A sealed housing for a liquid compass, on the rounded top of a binocular body. In mm from the centre of its underside, x sideways, y back, z up.

The capsule, 39.3 across and 14.8 high, stands at (-7.6, 1) with its underside at z 1.7; it must shift 0.4 sideways for zeroing, then is bonded. A relay tube, 7.6 across, drops through at (-7.6, 16); its collar is 10 x 1 with a flat 4 behind the axis. Two 2.2 screws with 4.2 x 1.8 heads go down into the body at (-3, -16) and (-3, 2). A lamp board lies at z 12.3, with 2.2 screws at (19, -7.5) and (18, 12). Two 1 mm leads leave the body at (-10.5, 4) and come up through the housing's floor at (7.5, -15). The cap, 59.8 inside, rests at z 17.8; its 3 x 1 lug is at -x. An M2 purge plug enters the wall. Rain-proof; 5,000 a year.

The awkward part is the underside: a flat drum has to bed on a curved body. A hollow foot, 28 x 29 mm with 1.4 mm walls, reaches down and is shaped to the body's surface, so sealant can close the joint. Inside it the leads cross from the body's hole to the drum's. The relay tube passes behind the foot, through a boss of its own, 12 mm across; this is shaped to the body too and needs its own ring of sealant. Moulding in polycarbonate gives that shape without machining.

The walls and floor are 1.7 mm. The body screws lie under the capsule, so their seats are sunk 1.2 mm below the drum's underside; the heads then end 1.1 mm under the floor's top. Three lugs stand round the capsule with 0.4 mm of play, so that it can be slid sideways to a known bearing. The card is read 15 mm behind its pivot, so 0.4 mm shifts the reading by 1.5°; turning the capsule does nothing, as the card swings free.

A recess with a flat sets the relay tube's depth and aim. A notch in the rim takes the cap's lug. The drum is gated where the leads come up, so drilling their 3 mm hole also removes the gate's stub. A pad thickens the wall behind the purge plug's thread.

The part in FreeCAD (millimetres):

```python
"""Drum."""

import FreeCAD as App
import Part
from FreeCAD import Vector
from math import cos, radians, sin, sqrt, tan

WALL, DRAFT = 2.2, 0.7
LENS_X, LENS_Z = 65, -19.5
EYE_Z, PRISM = -22, 23  # each prism shifts the beam by its width
EYE_X = LENS_X - sqrt(2 * PRISM**2 - (LENS_Z - EYE_Z) ** 2)
SEAM = (27, 4, 8.5, 89.5, -46.5, 12.5, 0)
SHOULDER = [(63, 0, 9.5, 80.3, -45.3, 9.5, 2.5), (71, 0, 10.1, 78.2, -44.7, 8.5, 2.5), (77, 0, 10.8, 76, -44, 7.5, 2), (81, 0, 12, 73, -42.8, 6, 1.5), (83, 0, 14, 69.5, -41, 3.5, 1)]
BACK = SHOULDER[-1][0]
FULLNESS = 2.3  # the lower half of an oval is fuller than an ellipse
WING_END = 72
WING_FRONT = [(2.7, 12.3), (46, 12.3), (30, -10), (10.5, -22), (8.6, -12.4), (3.3, -12)]
WING_REAR = [(3.2, 11.7), (39, 8), (30, -10), (11.8, -21), (9.3, -11.8), (3.8, -11.5)]
PILOT_D = 1.8
FOCUS_Y = BACK - WALL
DRUM_AT = Vector(-25, 60.5, 15.3)
DRUM_D = 59.4
DRUM_H = 17.8
DRUM_WALL = 1.7
GRUB_ANGLE = -30
GRUB_Z = 5
READ_AT = Vector(-EYE_X - DRUM_AT.x, FOCUS_Y - 4.3 - DRUM_AT.y, 0)  # the card is read above the eyepiece's axis
FEET, FOOT_BOSS, FOOT_SEAT = [Vector(-3, -16, 0), Vector(-3, 2, 0)], 7, -1.2
FOOT_AT, FOOT_W, FOOT_L, FOOT_WALL = Vector(-2, -6, 0), 28, 29, 1.4
CAP_KEY = (3, 1)  # width and depth of the notch in the drum's rim
CAPSULE_AT = READ_AT - Vector(0, 15, 0)
CAPSULE_D = 39.3
CAPSULE_PLAY, CAPSULE_LUGS = 0.4, (0, 100, 260)  # it is slid sideways to a known bearing, then bonded
BOARD_Z = 12.3
BOARD_SCREWS = [Vector(19, -7.5, 0), Vector(18, 12, 0)]
RELAY_D = 7.6
RELAY_TOP = DRUM_WALL - 0.1
COLLAR_D = 10
COLLAR_FLAT = 4
COLLAR_Z = RELAY_TOP - 1
DRUM_PASS = Vector(7.5, -15, 0)
DRUM_PASS_D = 3  # drilled where the drum is gated, so that no vestige is left
Z_AXIS = Vector(0, 0, 1)


def turned(d0, z0, d1, z1):
    """A round piece that is d0 across at z0 and d1 across at z1."""
    return Part.makeCone(d0 / 2, d1 / 2, abs(z1 - z0), Vector(0, 0, z0), Vector(0, 0, z1 - z0))


def taper(d, z0, z1):
    """A boss or core pin that is d across at z0 and narrows toward z1 by the draft."""
    return turned(d, z0, d - 2 * abs(z1 - z0) * tan(radians(DRAFT)), z1)


def flatted(d, flat, z0, z1):
    """A disc that is keyed by a flat on its +y side."""
    disc = Part.makeCylinder(d / 2, z1 - z0, Vector(0, 0, z0))
    return disc.cut(Part.makeBox(d, d, z1 - z0, Vector(-d / 2, flat, z0)))


def polygon(points):
    return Part.Wire([Part.makeLine(a, b) for a, b in zip(points, points[1:] + points[:1])])


def rounded(width, length, radius, z):
    x, y = width / 2 - radius, length / 2 - radius
    corners = [(x, y, 0), (-x, y, 90), (-x, -y, 180), (x, -y, 270)]
    arcs = [Part.makeCircle(radius, Vector(cx, cy, z), Z_AXIS, a, a + 90) for cx, cy, a in corners]
    edges = []
    for arc, following in zip(arcs, arcs[1:] + arcs[:1]):
        start = arc.valueAt(arc.LastParameter)
        end = following.valueAt(following.FirstParameter)
        edges += [arc, Part.makeLine(start, end)]
    return Part.Wire(edges)


def foot_block(width, length, radius, depth, draft):
    """A rounded block below z = 0 that narrows downward by the draft."""
    inset = depth * tan(radians(draft))
    top = rounded(width, length, radius, 0)
    bottom = rounded(width - 2 * inset, length - 2 * inset, radius - inset, -depth)
    return Part.makeLoft([top, bottom], True, True).translated(FOOT_AT)


def lug(width, length, height, radius, angle):
    """A drafted block on the drum's floor, at a radius and an angle."""
    x, y, inset = width / 2, length / 2, height * tan(radians(DRAFT))
    block = Part.makeWedge(-x, 0, -y, inset - y, inset - x, x, height, y, y - inset, x - inset)
    block = block.rotated(Vector(0, 0, 0), Vector(1, 0, 0), 90)
    return block.translated(Vector(radius, 0, DRUM_WALL)).rotated(Vector(0, 0, 0), Z_AXIS, angle)


def oval(row):
    y, slant, x0, x1, z0, z1, lean = row
    points = []
    for angle in range(150, 510, 15):
        c, s = cos(radians(angle)), sin(radians(angle))
        n, height = (2, z1 - LENS_Z) if s > 0 else (FULLNESS, LENS_Z - z0)
        r = (abs(c) ** n + abs(s) ** n) ** (-1 / n)
        x = (x0 + x1) / 2 + (x1 - x0) / 2 * r * c - lean * max(s, 0) ** 2
        points.append(Vector(x, y - x * tan(radians(slant)), LENS_Z + height * r * s))
    curve = Part.BSplineCurve()
    curve.interpolate(
        Points=points, PeriodicFlag=True, Parameters=[float(i) for i in range(len(points) + 1)]
    )
    return Part.Wire([curve.toShape()])


def hull():
    """The body's smooth form."""
    front = Part.makeLoft([oval(SEAM), oval(SHOULDER[0])], True, False, False, 8)
    shoulder = Part.makeLoft([oval(row) for row in SHOULDER], True, False, False, 8)
    return front.fuse(shoulder)


def on_seam(x, z):
    return Vector(x, SEAM[0] - x * tan(radians(SEAM[1])), z)


def wing_loft(front, rear, y):
    return Part.makeLoft([
        polygon([on_seam(*p) for p in front]),
        polygon([Vector(x, y, z) for x, z in rear]),
    ], True)


def form():
    return hull().fuse(wing_loft(WING_FRONT, WING_REAR, WING_END))


def collar_seat():
    return flatted(COLLAR_D + 0.1, COLLAR_FLAT + 0.05, COLLAR_Z, DRUM_WALL).translated(READ_AT)


def cap_key(play=0):
    """A lug of the cap in a notch of the drum's rim: the cap seats one way only."""
    length, width, depth = DRUM_WALL + 1, CAP_KEY[0] + 2 * play, CAP_KEY[1] + 2 * play
    x = -DRUM_D / 2 + DRUM_WALL / 2 - 0.3
    return Part.makeBox(length, width, depth, Vector(x - length / 2, -width / 2, DRUM_H - depth))


inner = DRUM_D - 2 * DRUM_WALL

# bedded on the left body
foot = foot_block(FOOT_W, FOOT_L, 4, 13, DRAFT)
foot = foot.cut(
    foot_block(FOOT_W - 2 * FOOT_WALL, FOOT_L - 2 * FOOT_WALL, 4 - FOOT_WALL, 13, -DRAFT)
)
for p, d in [(READ_AT, RELAY_D + 4.4)] + [(p, FOOT_BOSS) for p in FEET]:
    foot = foot.fuse(taper(d, 0, -13).translated(p))
foot = foot.cut(form().mirror(Vector(0, 0, 0), Vector(1, 0, 0)).translated(DRUM_AT * -1))

drum = turned(DRUM_D - 0.5, 0, DRUM_D, DRUM_H)
drum = drum.cut(turned(inner - 0.4, DRUM_WALL, inner, DRUM_H)).fuse(foot)
for p in BOARD_SCREWS:
    drum = drum.fuse(taper(4.6, DRUM_WALL, BOARD_Z).translated(p))

# pad behind the purge plug
drum = drum.fuse(lug(3, 4, GRUB_Z + 1, inner / 2 - 1, GRUB_ANGLE))

# lugs round the capsule
for a in CAPSULE_LUGS:
    drum = drum.fuse(
        lug(1.2, 5, 3, CAPSULE_D / 2 + CAPSULE_PLAY + 0.6, a).translated(CAPSULE_AT)
    )

for p in BOARD_SCREWS:
    drum = drum.cut(taper(PILOT_D + 0.1, BOARD_Z, BOARD_Z - 7).translated(p))
for p in FEET:
    drum = drum.cut(turned(2.6, -12, 2.3, FOOT_SEAT).translated(p))
    drum = drum.cut(turned(4.5, FOOT_SEAT, 4.6, DRUM_WALL).translated(p))
drum = drum.cut(taper(RELAY_D + 0.4, -12, COLLAR_Z).translated(READ_AT)).cut(collar_seat()).cut(cap_key(0.05))

drum = drum.cut(
    Part.makeCylinder(1, 5, Vector(DRUM_D / 2 - 5, 0, GRUB_Z), Vector(1, 0, 0))
    .rotated(Vector(0, 0, 0), Z_AXIS, GRUB_ANGLE)
)
drum = drum.cut(Part.makeCylinder(DRUM_PASS_D / 2, DRUM_WALL, DRUM_PASS))

result = drum.removeSplitter()
Part.show(result)
```
